A guitar's volume and tone controls each need a knob, so 3,000 a year.

Datum: the body's front face, on the control's axis. The shaft is round and plain, 5.96 mm across, and ends 13 mm above the face. Around it a hexagon nut, 12.7 mm over its corners, stands 2.5 mm high, and the threaded bush inside it reaches 3.5 mm.

The shaft turns through 300 degrees. On the tone control it also pulls out by 3 mm to work a switch, and the player does this in mid-song with damp fingers. The knob must neither slip on the shaft nor rub on the paint when it is pushed in. It should come off with a hex key for repairs. Black, to match the other metalwork.

Pulling with damp fingers asks for height and a straight side. The knob is a cylinder of 19 mm diameter and 17 mm height, with a 3 mm radius round its top edge. The side is to be knurled.

It is turned from brass bar and plated with black nickel. Brass holds a set screw's thread well, and gives the knob about 32 g.

It sits 1.5 mm above the paint. A recess underneath, 15 mm wide and 3.5 mm deep, swallows the nut and clears the bush by 1.5 mm. Above that a 6 mm bore takes the shaft. It is drilled 13 mm deep, so the shaft's end stays 1.5 mm short of its full diameter's end and doesn't decide the height.

An M4 set screw enters from the side, 8 mm above the knob's foot, and bites the plain shaft well below its end.

The part in OpenSCAD (millimetres):

```openscad
// Knob. z = 0 is its foot, 1.5 mm above the body's front face.

$fn = 96;

KNOB_D = 19;
KNOB_H = 17;
KNOB_EDGE = 3;
KNOB_BORE = 13;
KNOB_RECESS = 3.5;
KNOB_SCREW = [KNOB_D / 2, 0, 8];

eps = 0.01;

// the bore, with the drill's point beyond its depth
module bore() {
    rotate_extrude()
        polygon([[0, 0], [3, 0], [3, KNOB_BORE], [0, KNOB_BORE + 0.3 * 6]]);
}

module screw() {
    translate(KNOB_SCREW)
        rotate([0, -90, 0])
            translate([0, 0, -eps])
                cylinder(d = 4, h = 8 + eps);  // M4
}

// its knurl is not drawn
module blank() {
    rotate_extrude()
        polygon(concat(
            [[0, 0], [KNOB_D / 2, 0]],
            [for (i = [0 : 24])
                let (a = 90 * i / 24)
                [KNOB_D / 2 - KNOB_EDGE + KNOB_EDGE * cos(a),
                 KNOB_H - KNOB_EDGE + KNOB_EDGE * sin(a)]],
            [[0, KNOB_H]]
        ));
}

module knob() {
    difference() {
        blank();
        translate([0, 0, -eps])
            cylinder(r = 7.5, h = KNOB_RECESS + eps);  // clears the nut
        bore();
        screw();
    }
}

knob();
```
